- The axle of a walking robot's knee. It turns with the shank; the drive's torque goes past it, straight into the shank.
- Datum: the leg's middle plane, x outward, in mm.
- Two ball bearings of 12 mm bore in the thigh's plates, at x -25 to -19 and 48 to 54. It must slide into them by hand.
- Shank head from x -9.5 to 18, with a 4 mm cross pin at x 8, which has to be lined up from outside.
- An encoder's collar clamps on it at x 38 to 48.
- It must stay inside the inner plate's outer face, x -26.9, and be held endways at the outer bearing.
- Load from the shank, across the axle: 660 N from the ropes at x -14, and 560 N from a landing, which may come on the foot's outer edge at x 71.
- 8 a year.

Bending decides this axle. The bearings' middles are 73 mm apart, so the outer one takes (560 x 93 + 660 x 8) / 73 = 786 N, and the moment at the pin hole is at most 786 N x 43 mm = 34 Nm. A 4 mm hole in a 12 mm bar leaves about 73 mm³ of section modulus at the worst angle, so the stress is 460 MPa. Heat-treated 42CrMo4 yields at nearly twice that.

It is turned from treated bar and ground to 11.98 mm, one diameter throughout, so bearings, collar and shank all slip over it.

It runs from x -26 to 58.5. A groove for a 12 mm circlip lies just outside the outer bearing; the shaft goes in until the clip stops it. A slot in the outer end, 2 mm wide and in line with the pin hole, lets a screwdriver turn the hole into place.

The part in CadQuery (millimetres):

```python
"""Knee shaft. It lies along z here: z is the brief's x, outward from the leg's middle plane."""

import cadquery as cq

LEAD = 0.5  # lead-in chamfer of bores and shaft ends
SLIP = 0.02  # sliding fit: it comes off the shaft's diameter
AXLE = 12
PIN = 4
CLIP_GROOVE = (11.5, 1.3)
SHAFT_SLOT = (2, 1.5)
THIGH_OUT = 48
KNEE_SHAFT_X = (-26, 58.5)
KNEE_PIN_X = 8
CLIP_X = THIGH_OUT + 6  # against the outer bearing

CLIP_SPAN, AXLE_R = (CLIP_X + 1 - CLIP_GROOVE[1], CLIP_X + 1), (AXLE - SLIP) / 2


def axle(span):
    clip_groove = (
        cq.Workplane("XY", origin=(0, 0, CLIP_SPAN[0]))
        .circle(AXLE)
        .circle(CLIP_GROOVE[0] / 2)
        .extrude(CLIP_SPAN[1] - CLIP_SPAN[0])
    )
    return (
        cq.Workplane("XY", origin=(0, 0, span[0]))
        .circle(AXLE_R)
        .extrude(span[1] - span[0])
        .faces("<Z or >Z")
        .edges()
        .chamfer(LEAD)
        .cut(clip_groove)
    )


def pinned_axle(span, pins):
    """It goes in as far as its circlip, and is turned by the slot in its end, which lies in line with the pin holes"""
    width, depth = SHAFT_SLOT
    pin_holes = (
        cq.Workplane("XZ")
        .pushPoints([(0, at) for at in pins])
        .circle(PIN / 2)
        .extrude(AXLE, both=True)
    )
    slot = cq.Workplane("XY", origin=(0, 0, span[1] - depth)).rect(width, 2 * AXLE).extrude(2 * depth)
    return axle(span).cut(pin_holes).cut(slot)


result = pinned_axle(KNEE_SHAFT_X, (KNEE_PIN_X,))
```
